Please design the moving middle section of a trailer jack. It slides in a square guide, 57.7 mm inside, and a 50.8 mm square leg slides within it.

The upper end is the datum. A nut sits on it with a 57.15 mm square flange. The nut's 51 mm square spigot reaches 18 mm down inside and has an 8 mm hole, 3 mm deep, in its front and back faces, 9 mm below the datum. The nut pushes down with up to 35.6 kN, and brings 63 N m of torque while the jack is wound. It must also stay on when the lower parts hang from it, about 60 N plus jolts on the road.

The load leaves through a 15.9 mm cross pin, 485 mm below the datum. The user may want the pin from the front or from the side. A foot plate comes up to 524 mm below the datum, with a weld bead round the leg. Wet, salty service; 20,000 a year.

Guide and leg call for a thin square sleeve. Stock tube of 57.15 mm with 2.9 mm walls has 0.55 mm of play in the guide and the same round the leg. It must be seam-scarfed and sized, since the leg and the spigot both slide inside. In S355 the pin bears at 35,600 / (2 × 2.9 × 15.9) = 386 MPa on its two walls. That is over the yield of 355, so the holes may set a little under full load, but it is below the 1.5 times yield, 532 MPa, at which a pin may bear on a plate.

The tube is 519 mm long, which leaves 5 mm over the foot for the weld bead. At 485 mm it has 16.3 mm holes in all four faces, so leg and pin can be turned by a quarter.

The square bore takes the nut's torque, and the tube's end takes its thrust. So the fastening only has to carry the hanging parts. Two 8 mm dimples, staked 1.5 mm inward into the spigot's holes after zinc plating, do that without screws or heat.

The model, in CadQuery:

```python
"""Inner tube, built up from its lower end at z = 0; the datum, its upper end, is at z = 519.

PIN_Z and INNER_Z, the lower end's own height, are heights above the ground with the jack drawn in;
DIMPLE_Z is measured from the datum.
"""

import cadquery as cq

TUBE_CORNER = 6
WALL = 2.9
INNER_W, INNER_Z = 57.15, 11
INNER_L = 519
PIN_HOLE, PIN_Z = 16.3, 45
DIMPLE_D = 8
DIMPLE_H = 1.5
DIMPLE_Z = -9


def square_bar(width, length, corner):
    return (
        cq.Workplane("XY")
        .rect(width, width)
        .extrude(length)
        .edges("|Z")
        .fillet(corner)
    )


def square_tube(width, length):
    bore = square_bar(width - 2 * WALL, length, TUBE_CORNER - WALL)
    return square_bar(width, length, TUBE_CORNER).cut(bore)


def plain_inner_tube():
    tube = square_tube(INNER_W, INNER_L)
    for plane in ("XZ", "YZ"):
        pin = (
            cq.Workplane(plane, origin=(0, 0, PIN_Z - INNER_Z))
            .circle(PIN_HOLE / 2)
            .extrude(INNER_W, both=True)
        )
        tube = tube.cut(pin)
    return tube


def dimple_cylinder(side, depth):
    """On the front or back face, going inward."""
    return (
        cq.Workplane("XZ", origin=(0, side * INNER_W / 2, INNER_L + DIMPLE_Z))
        .circle(DIMPLE_D / 2)
        .extrude(side * depth)
    )


tube = plain_inner_tube()
for side in (-1, 1):
    tube = tube.union(dimple_cylinder(side, WALL + DIMPLE_H))
    tube = tube.cut(dimple_cylinder(side, DIMPLE_H))

result = tube
```
